An angle sensor reads a small magnet on the back end of a motor shaft. Design the piece that holds the magnet there; we build 50,000 motors a year.

Datum is the shaft's end face, counting rearward. The shaft's tail is 7.98 across and 4.8 long, with a flat 0.5 deep on top. The magnet is a disc of 10 x 2, magnetised across its diameter. Its outer face must lie at 2.6, since the sensor's board is fixed at 4.8. A turning bearing ring faces you at -5.1, and a fixed plastic ring of 15.6 bore surrounds you.

The magnet must not slip round at 5000 rpm or the motor loses its timing, and its field must not be drained sideways. The air is near 110 °C. It must come off again to renew the bearing.

Steel round the magnet would short its field, so the hub is aluminium 6061-T6. All its steps lie on one axis: it is turned from bar, then cross-tapped.

The outside is 14, which leaves 0.8 all round in the fixed ring. An 8 mm bore takes the tail and a 10.05 pocket, 2 deep, takes the magnet, bonded flush. Between them a web 0.6 thick stops on the shaft's end, so the magnet's face lies at 0.6 + 2 = 2.6 without setting. A 4 mm hole goes through the web.

Two M3 set screws, 90° apart, lock the hub and can be undone. One bears on the flat, which stops it turning. The wall is 3 thick there, so 3 mm screws end about flush. The hub starts at -4.6, 0.5 clear of the bearing.

The part in CadQuery (millimetres):

```python
"""Encoder hub. z lies along the shaft and falls toward the rear; the shaft's end face is at z = -79.4. y is up."""

import cadquery as cq

TAIL_END = -79.4
M3 = 3
HUB_D, HUB_BORE, HUB_Z, HUB_END = 14, 8, -74.8, -82
SET_SCREW_Z = -77.2
SENSOR_MAGNET_D, SENSOR_MAGNET_T = 10, 2
MAGNET_POCKET, HUB_VENT = SENSOR_MAGNET_D + 0.05, 4


def section(*points):
    """A half section through the axis, from (radius, z) corners."""
    return cq.Workplane("XZ").polyline(points).close()


hub = section(
    (HUB_BORE / 2 + 0.3, HUB_Z), (HUB_D / 2 - 0.3, HUB_Z), (HUB_D / 2, HUB_Z - 0.3), (HUB_D / 2, HUB_END + 0.3), (HUB_D / 2 - 0.3, HUB_END),
    (MAGNET_POCKET / 2, HUB_END), (MAGNET_POCKET / 2, HUB_END + SENSOR_MAGNET_T), (HUB_VENT / 2, HUB_END + SENSOR_MAGNET_T), (HUB_VENT / 2, TAIL_END),
    (HUB_BORE / 2, TAIL_END), (HUB_BORE / 2, HUB_Z - 0.3),
).revolve(360, (0, 0, 0), (0, 1, 0))
hub = hub.cut(cq.Workplane("XZ", origin=(0, 0, SET_SCREW_Z)).circle(M3 / 2).extrude(-HUB_D))
hub = hub.cut(cq.Workplane("YZ", origin=(0, 0, SET_SCREW_Z)).circle(M3 / 2).extrude(HUB_D))

result = hub
```
